This wheel is the slow, heavily loaded half of a compound gear near the output of a small servo. Datum: the gear's axis and the shoulder of the pinion that carries the wheel, z up.

- Drive: case-hardened pinion, 10 teeth, module 0.4, 20°, shift +0.35, at 9.0 mm; teeth z -0.4 to 2.3; ratio 3.5.
- Load: 0.38 N m at stall, a third of that in lasting work; 133 rpm in free running, greased.
- Seat: a ground stub, 5.04 mm across and 2.3 mm long, pressed in from the shoulder side. The stub's end is the thrust face and must stand proud.
- Room: a shaft collar of 7 mm diameter stands 11.4 mm from the axis; a fixed boss lies above z 2.5.
- 50,000 pieces a year.

The tooth force decides the material: 0.38 / 0.007 = 54 N, or about 54 / (2.2 x 0.4 x 0.3) = 205 MPa at the root on a 2.2 mm face. The flanks run against a hardened pinion and are stressed harder still, so brass or aluminium would wear early. I use 42CrMo4 bar, bought at about 30 HRC. It can still be turned, reamed and hobbed at that hardness, and no later heat treatment distorts the teeth.

Thirty-five teeth give the ratio. With a shift of -0.35 to suit the pinion, the tip diameter is 14.52 mm, which clears the shaft collar by 0.64 mm.

The wheel is a plain disc, so several blanks can be hobbed together. The 5.00 mm bore gives 0.04 mm of interference on the stub. A thickness of 2.2 mm leaves the stub 0.1 mm proud as the thrust face.

The model, in build123d:

```python
"""Third wheel."""

import math
from build123d import *

STAGES = [(0.3, 9, 51, 0.3), (0.3, 10, 50, 0.35), (0.4, 10, 35, 0.35), (0.4, 16, 41, 0.3)]
PRESSURE_ANGLE, BACKLASH = 20, 0.02  # each gear's teeth are this much thin, 0.45 degrees in all at the output, 0.85 with the gears' play on their pins; greased
WHEEL_FACE = [1, 1.4, 2.2, 4.4]
STUB_D = [2.4, 3.2, 5]
UP = (Align.CENTER, Align.CENTER, Align.MIN)


def polar(r, angle):
    return r * math.cos(angle), r * math.sin(angle)


def tip_d(module, teeth, shift):
    return module * (teeth + 2 + 2 * shift)


def wheel_of(stage):
    module, _, teeth, shift = STAGES[stage]
    return module, teeth, -shift


def gear_outline(module, teeth, shift):
    """Involute teeth, the first on +x."""
    alpha = math.radians(PRESSURE_ANGLE)
    pitch, tip = module * teeth / 2, tip_d(module, teeth, shift) / 2
    base, root = pitch * math.cos(alpha), tip - 2.25 * module
    involute = lambda a: math.tan(a) - a
    at_pitch = (module * (math.pi / 2 + 2 * shift * math.tan(alpha)) - BACKLASH) / (2 * pitch)
    half = lambda r: at_pitch + involute(alpha) - involute(math.acos(min(base / r, 1)))
    foot = root if base < root + 0.1 * module else base
    radii = foot, (foot + tip) / 2, tip
    step = 2 * math.pi / teeth
    with BuildLine() as tooth:
        for side in (-1, 1):
            ThreePointArc(*[polar(r, side * half(r)) for r in radii])
            if foot > root:
                Line(polar(root, side * half(foot)), polar(foot, side * half(foot)))
        ThreePointArc(polar(tip, -half(tip)), (tip, 0), polar(tip, half(tip)))
        ThreePointArc(polar(root, half(foot)), polar(root, step / 2), polar(root, step - half(foot)))
    face = Face(Wire([edge.rotate(Axis.Z, k * 360 / teeth) for k in range(teeth) for edge in tooth.edges()]))
    return face if face.normal_at().Z > 0 else -face


stage = 2

with BuildPart() as wheel:
    extrude(gear_outline(*wheel_of(stage)), WHEEL_FACE[stage])
    Cylinder(STUB_D[stage] / 2, WHEEL_FACE[stage], align=UP, mode=Mode.SUBTRACT)

result = wheel.part
```
